A water tank on a cleaning drone stands on four uprights. Design the upright.

- Datum: the floor of the shoe it stands in. The shoe is a 22.5 mm square socket, 26 mm deep, its corners rounded to a radius of 2.4 mm, with an M5 cross screw 16 mm above the floor.
- On top sits a saddle with a 22.5 mm square pocket, whose roof bears on the upright 215.7 mm above the datum. An M4 cross screw passes 18 mm below that roof, parallel to the lower one.
- Load: 150 N downward, which is half of a full 30 L tank when the machine stands on a slope, and 20 N sideways at the top.
- Weight matters, as it flies.
- Outdoors, often wet.
- 600 a year.

Both ends sit in square sockets, so a square tube fits them without any machining of its ends. I take 6063-T6 tube, 22.2 mm across, which leaves 0.3 mm of play in each socket. For that its outside corners must change from the 2 mm radius drawn to 2.5 mm. At 2 mm they clear the shoe's rounded corners by only 0.05 mm, and a tube 0.1 mm over size, which an extrusion may well be, would jam there; at 2.5 mm they clear by 0.25 mm. A sharp-cornered tube wouldn't go in at all. It is sawn to 215.7 mm, so the saddle bears on the cut end and the screws only keep it there.

The wall is 2 mm. At the lower screw the hole leaves about 136 mm² of metal, and 150 N makes 1.1 MPa of that. The 20 N sideways bends the tube by 3.8 N m where it leaves the shoe, or 4 MPa, so strength doesn't set the wall. A solid bar would weigh three times as much for nothing.

Two holes are drilled through both walls: 5.5 mm at 16 mm from the bottom and 4.5 mm at 18 mm from the top. The post is anodised against the wet.

CAD program (build123d, mm):

```python
"""Post."""

import math
from collections import namedtuple
from functools import cache
from build123d import *

X, Y, Z = Vector(1, 0, 0), Vector(0, 1, 0), Vector(0, 0, 1)
CUT = Mode.SUBTRACT
LEG_D = 28.575
RAIL = 22.225
YOKE_SOLE = 2.5
SKID_TOP = YOKE_SOLE + LEG_D
RAIL_TOP = SKID_TOP + RAIL
SHOE = 8
TIE_SCREW = 24
SADDLE_PLATE = 4
SADDLE_SCREW = 18
LEDGE_Z = 281
CLEAR = {2: 2.4, 3: 3.4, 4: 4.5, 5: 5.5, 6: 6.6, 8: 8.2}


def facing(origin, z, x=None):
    return Plane(origin=origin, x_dir=x, z_dir=z).location


def outline(corners):
    """A sketch through corners (u, v) or (u, v, radius)."""
    twice_area = sum(a[0] * b[1] - a[1] * b[0] for a, b in zip(corners, [*corners[1:], corners[0]]))
    corners = corners if twice_area > 0 else corners[::-1]
    with BuildSketch(mode=Mode.PRIVATE) as sketch:
        Polygon(*(corner[:2] for corner in corners), align=None)
        for u, v, *radius in corners:
            if radius:
                fillet(sketch.vertices().sort_by_distance((u, v, 0))[0], radius[0])
    return sketch.sketch


def oblong(wide, high, radius, u=0, v=0):
    return [(u + a * wide / 2, v + b * high / 2, *([radius] if radius else [])) for a, b in ((-1, -1), (1, -1), (1, 1), (-1, 1))]


def prism(axis, corners, start, end, mode=Mode.ADD):
    """Extrudes an outline along "x" (corners are y, z), "y" (x, z) or "z" (x, y)."""
    sketch = outline(corners) if isinstance(corners, list) else corners
    plane, along = {"x": (Plane.YZ, X), "y": (Plane.XZ, Y), "z": (Plane.XY, Z)}[axis]
    extrude(Pos(along * start) * plane.location * sketch, amount=abs(end - start), dir=along * math.copysign(1, end - start), mode=mode)


def rod(start, along, d, length, mode=Mode.ADD, end_d=None):
    """A cylinder, or with end_d a cone."""
    with Locations(facing(start, along)):
        foot = (Align.CENTER, Align.CENTER, Align.MIN)
        Cone(d / 2, end_d / 2, length, align=foot, mode=mode) if end_d else Cylinder(d / 2, length, align=foot, mode=mode)


Hole = namedtuple("Hole", "kind at along d depth pitch")


def hole(at, along, d, depth, kind="drill"):
    """kind: drill, sunk (with a small countersink), ream, flat (a counterbore), or bore (milled, with a lead-in)."""
    return Hole(kind, Vector(at), Vector(along).normalized(), d, depth, 0)


def drilled(builder, holes=()):
    """Sinks the holes, and gives the piece, which keeps them and its blank for the machines."""
    blank = builder.part
    for h in holes:
        rod(h.at, h.along, h.d, h.depth, CUT)
        if h.kind == "tap":
            rod(h.at, h.along, round(h.d - h.pitch + 0.01, 1), h.depth + 3 * h.pitch, CUT)
        if h.kind in ("bore", "sunk"):
            rod(h.at, h.along, h.d + 1.2, 0.6, CUT, end_d=h.d)
    piece = builder.part
    piece.blank, piece.holes, piece.profile = blank, list(holes), getattr(builder, "profile", None)
    return piece


def square_tube(axis, wall, start, end):
    prism(axis, oblong(RAIL, RAIL, 2), start, end)
    prism(axis, oblong(RAIL - 2 * wall, RAIL - 2 * wall, 0), start, end, CUT)


POST_WALL, POST_LENGTH = 2, LEDGE_Z - SADDLE_PLATE - RAIL_TOP - SHOE
POST_HOLE = hole((RAIL / 2, 0, POST_LENGTH - SADDLE_SCREW), -X, CLEAR[4], RAIL + 1)


@cache
def make_post():
    with BuildPart() as post:
        square_tube("z", POST_WALL, 0, POST_LENGTH)
        return drilled(post, [POST_HOLE, hole((RAIL / 2, 0, TIE_SCREW - SHOE), -X, CLEAR[5], RAIL + 1)])


result = make_post()
```
